A benchtop plate sealer, 678 mm high, needs a floor that carries its frame and closes the housing from below. We build 300 a year, one in each.

Take the plate's centre as datum, x across and y back. Two upright frame walls, each 6 mm thick, stand on it at x ±54 along its whole length. They must stay parallel and upright. Four bought rubber feet, 20 mm across and 10 mm high, each take an M4 screw from below.

The housing's lower edges leave an opening from x −102 to +102 and y −164 to +164. Nothing may rub there, and no finger should get in.

The machine weighs about 23.5 kg, centred near the middle. On an uneven bench two diagonal feet may carry it all. It should not tip at a light push on its top. Benches are wiped with water and 70% ethanol, at 10 to 35 °C.

The plate has to carry 23.5 kg from two walls to four feet and close the opening. I laser-cut it from 6 mm aluminium 6061-T6, then drill and tap it. Bare aluminium stands the wiping, where plain steel would need a coat.

At 203.2 × 327.2 mm it leaves 0.4 mm to the housing all round.

The feet sit at x ±85, outside the walls. A sideways push at the top then tips the machine at about 230 × 85 / 678 = 29 N; with feet under the walls, at 54 mm, 18 N would do it.

That puts each foot 28 mm outside a wall's face. With 115 N on one foot and only 40 mm of the plate's width counted, the stress is 115 × 28 / (40 × 6² / 6) = 13 MPa, which is low for this alloy.

The feet screw into M4 threads in the plate itself, so they need no nuts inside. Six countersunk M3 screws, three to a wall, go up into the walls' lower edges.

CAD program (build123d, mm):

```python
"""Base plate."""

from build123d import *

PLATE = 6
THICK = 10
CLEAR = {3: 3.4, 4: 4.5, 5: 5.5}
DEPTH = 400
CORNER = 32
SEAM_X = 102
SEAM = 0.4
PANEL_W = 2 * (SEAM_X - SEAM)
FEET = [(x, y) for x in (-85, 85) for y in (55, DEPTH - 55)]
PANEL_END = CORNER + 4 + SEAM  # from the housing's front or rear to this plate's edge
INNER = 51
BASE_SCREW_Y = (60, DEPTH / 2, DEPTH - 60)
X, Y, Z = Vector(1, 0, 0), Vector(0, 1, 0), Vector(0, 0, 1)
SIDES = (-1, 1)
HIGH = (Align.CENTER, Align.CENTER, Align.MAX)


def on(x, y, z, out=Z, along=None):
    """A place whose z axis points along out."""
    return Location(Plane((x, y, z), x_dir=along or (Y if abs(out.X) else X), z_dir=out))


def slab(w, h, t, r=0, at=(0, 0), z=0, mode=Mode.ADD):
    """A rectangle with corners of radius r, extruded up from z."""
    with BuildSketch(Plane((*at, z))) as outline:
        RectangleRounded(w, h, r) if r else Rectangle(w, h)
    extrude(outline.sketch, t, mode=mode)


def holes(d, points):
    """Through holes along z."""
    with Locations(*points):
        Cylinder(d / 2, 500, mode=Mode.SUBTRACT)


def bores(d, depth, places):
    with Locations(*places):
        Cylinder(d / 2, depth, align=HIGH, mode=Mode.SUBTRACT)


def sinks(m, places, deeper=0):
    """Clearance holes, countersunk for ISO 10642."""
    bores(CLEAR[m], THICK, places)
    with Locations(*places):
        Cone(0, 1.12 * m + deeper, 1.12 * m + deeper, align=HIGH, mode=Mode.SUBTRACT)


BASE_SCREWS = [(s * (INNER + PLATE / 2), y) for s in SIDES for y in BASE_SCREW_Y]

with BuildPart() as base:
    slab(PANEL_W, DEPTH - 2 * PANEL_END, PLATE)
    sinks(3, [on(x, y - DEPTH / 2, 0, -Z) for x, y in BASE_SCREWS])
    holes(4, [(x, y - DEPTH / 2) for x, y in FEET])

result = base.part
```
